Closes the lower end of a gripper's air cylinder and stops its piston. 6,000 a year, 0.1 to 0.6 MPa, 5 to 60 °C.

Heights from the body's mounting face:
- The user's spigot enters from below, so nothing may stand lower than 1.5 mm.
- The hole is 17.02 mm across up to 3.85 mm, then narrows by a step and a cone. From 4.3 mm upward it is a finished bore of 16 mm.
- A groove for a DIN 472 ring, 17 × 1 mm, runs from 1.5 to 2.6 mm.
- The piston must come to rest with its underside at 8.1 mm, softly, on a urethane washer 11 mm across and 1 mm thick that this part holds.
- Air pushes outward with 121 N; the piston lands with up to 104 N.
- Fitted from below, by hand.

The hole's step and the retaining ring can hold the cap between them, so it needs no thread. A flange, 16.9 mm across and 1.3 mm thick, sits on the ring at 2.5 mm and catches under the step at 3.85 mm. Above it the cap is 15.9 mm across and enters the finished bore with a 0.5 mm chamfer.

The O-ring's groove lies 2 to 4 mm above the cap's lower face, which puts it wholly in the 16 mm bore. It is 13.6 mm across, so a 1.5 mm cord has 1.2 mm of room and is squeezed 20%, right for a seal that doesn't move.

The cap is 5.1 mm tall. A nest in its top, 0.5 mm deep and 10.8 mm across, grips the 11 mm washer and brings its face to 8.1 mm. A hollow beneath saves 0.6 g and leaves a 1.6 mm web. It is turned from 6061 bar and anodised.

The part in FreeCAD (millimetres):

```python
"""Cap. Its lower face is on z = 0, which lies 2.5 mm above the body's mounting face."""

import FreeCAD as App
import Part
from FreeCAD import Vector

edge_break = 0.2
bore_d = 16
seal_groove_w = 2
cap_h = 5.1
cap_lead = 0.5
cap_flange_d, cap_flange_t, cap_d, cap_groove_d, cap_groove_z = 16.9, 1.3, 15.9, 13.6, 2
cap_hollow_d, cap_hollow_deep, nest_d, nest_deep = 10, 3, 10.8, 0.5


def rims(part, d, *heights):
    """The round edges of that diameter at those heights."""
    return [e for e in part.Edges if isinstance(e.Curve, Part.Circle) and abs(2 * e.Curve.Radius - d) < 1e-3 and any(abs(e.Curve.Center.z - z) < 1e-3 for z in heights)]


def ring_groove(part, z, width, root_d):
    """Cuts a groove round the outside of the piece."""
    room = Part.makeCylinder(bore_d, width, Vector(0, 0, z))
    core = Part.makeCylinder(root_d / 2, width, Vector(0, 0, z))
    return part.cut(room.cut(core))


cap = Part.makeCylinder(cap_flange_d / 2, cap_flange_t)
cap = cap.fuse(Part.makeCylinder(cap_d / 2, cap_h)).removeSplitter()
cap = cap.makeChamfer(edge_break, rims(cap, cap_flange_d, 0))
cap = cap.makeChamfer(cap_lead, rims(cap, cap_d, cap_h))
cap = ring_groove(cap, cap_groove_z, seal_groove_w, cap_groove_d)
cap = cap.cut(Part.makeCylinder(cap_hollow_d / 2, cap_hollow_deep))
cap = cap.cut(Part.makeCylinder(nest_d / 2, nest_deep, Vector(0, 0, cap_h - nest_deep)))

result = cap
Part.show(result)
```
